Each drive wheel of a 3.6 kg floor robot needs a rigid centre between its axle and a soft tyre. Distances are along the axle from the gear case's wall.

- The axle ends in a 5.6 mm square with corners rounded by 1 mm, from 3.4 to 13.2 mm, with a 2.4 mm hole in its end.
- A ball bearing's inner ring, 8 × 10.4 mm, faces the wheel at 3.5 mm. It must be clamped by the wheel.
- The bearing's boss is 20 mm in diameter and stands out to 5.5 mm, with a 13.4 mm opening. Round it the case's wall is 44 mm across, and runs on as an arm to one side.
- The tyre is 70 mm in diameter and lies between 1 and 18 mm. It must not creep sideways.
- Peak torque is 0.6 N m; the wheel may carry the whole weight, 35 N, on landing.
- Hair must be kept from the bearing.
- 120,000 a year.

Torque through a small square and shocks from the floor call for a stiff, strong plastic: PA6-GF30, injection moulded.

The hub's socket is 5.75 mm square and engages the axle over about 9 mm. The rounded corners leave flats 3.6 mm wide on the axle. At peak torque they see roughly 3 × 600 / (3.6² × 9) = 15 MPa, which PA6-GF30 bears easily. The hub ends on the bearing's inner ring, while the web stays 0.1 mm clear of the axle's end. A screw through the web's 3.2 mm hole therefore clamps the ring.

The web is 2.2 mm thick and lies near the far side. This leaves a deep dish that reaches over the bearing's boss and ends 1 mm from the plane of the case's wall. That wall is only 44 mm across, though, and the dish is 56 mm wide, so over about three quarters of the turn a gap 6 mm wide lets hair into the dish. A collar on the web therefore keeps it from the bearing. The collar is 22 mm inside at its mouth and 1.5 mm thick at its root, and ends 1 mm from the wall. It overlaps the boss by 4.5 mm, with a gap of 1 mm all round. Six ribs, 1.4 mm thick, stiffen the web and stop 1.5 mm short of the boss.

The outer wall is 60 mm across and about 2 mm thick. A fin 1 mm high round it keys the tyre against creeping.

CAD program (CadQuery, mm):

```python
"""Wheel rim. The axle is the z axis, with the outside of the gear case's wall at z = 0; the wheel lies on the negative side."""

import math
import cadquery as cq

DRAFT = 1.0
RIB_DRAFT = 0.55
CLEAR = 3.2
SQUARE = 5.6
LEAD_IN = 0.5
RIM_R = 30
WHEEL_W = 17
TRACK = 235
ARM_Y = 127


def pad(length, width, r):
    return cq.Sketch().rect(length, width).vertices().fillet(r)


def square_socket(part, size, mouth, floor, r=1):
    top = cq.Workplane("XY", origin=(0, 0, mouth))
    way = math.copysign(LEAD_IN, floor - mouth)
    socket = top.placeSketch(pad(size, size, r)).extrude(floor - mouth, taper=RIB_DRAFT)
    lead_in = top.placeSketch(pad(size + 2 * LEAD_IN, size + 2 * LEAD_IN, r + LEAD_IN)).extrude(1.2 * way, taper=45)
    return part.cut(socket).cut(lead_in)


BEARING_Z, WHEEL_WEB = (-3.5, 1.5), (-15.5, -13.3)  # along the output shaft, from the case's floor


def make_wheel_rim():
    inner, outer = TRACK / 2 - WHEEL_W / 2 - ARM_Y, TRACK / 2 + WHEEL_W / 2 - ARM_Y
    bottom, top = WHEEL_WEB
    boss_draft = (BEARING_Z[0] - top) * math.tan(math.radians(DRAFT))
    collar_draft = (outer - top) * math.tan(math.radians(RIB_DRAFT))

    # A profile in radius and z, turned about z.
    rim = (
        cq.Workplane("XZ")
        .polyline([
            (0, bottom),
            (RIM_R - 2.1, bottom),
            (RIM_R - 2, inner),
            (RIM_R - 0.05, inner),
            (RIM_R, bottom),
            (RIM_R + 1, bottom),
            (RIM_R + 1, top),
            (RIM_R, top),
            (RIM_R - 0.15, outer),
            (RIM_R - 1.9, outer),
            (RIM_R - 2.1, top),
            # collar round the bearing's boss, against hair
            (24.8 / 2, top),
            (24.8 / 2 - collar_draft, outer),
            (21.8 / 2 + collar_draft, outer),
            (21.8 / 2, top),
            # boss
            (10.6 / 2, top),
            (10.6 / 2 - boss_draft, BEARING_Z[0]),
            (0, BEARING_Z[0]),
        ])
        .close()
        .revolve(360, (0, 0), (0, 1))
    )

    # The edges along which walls stand on the web or hang from it
    rim = (
        rim.edges("%CIRCLE")
        .filter(lambda e: min(abs(e.Center().z - z) for z in WHEEL_WEB) < 0.001 and e.radius() < RIM_R + 0.5)
        .fillet(0.9)
    )

    rib_start, rib_end = 4, RIM_R - 1.5
    ribs = (
        cq.Workplane("XY", origin=(0, 0, top))
        .polarArray((rib_start + rib_end) / 2, 0, 360, 6)
        .rect(rib_end - rib_start, 1.4)
        .extrude(BEARING_Z[0] - 3.5 - top, taper=DRAFT)
    )
    rim = rim.union(ribs)

    rim = square_socket(rim, SQUARE + 0.15, BEARING_Z[0], top)
    return rim.cut(cq.Workplane("XY", origin=(0, 0, bottom)).circle(CLEAR / 2).extrude(top - bottom))


result = make_wheel_rim()
```
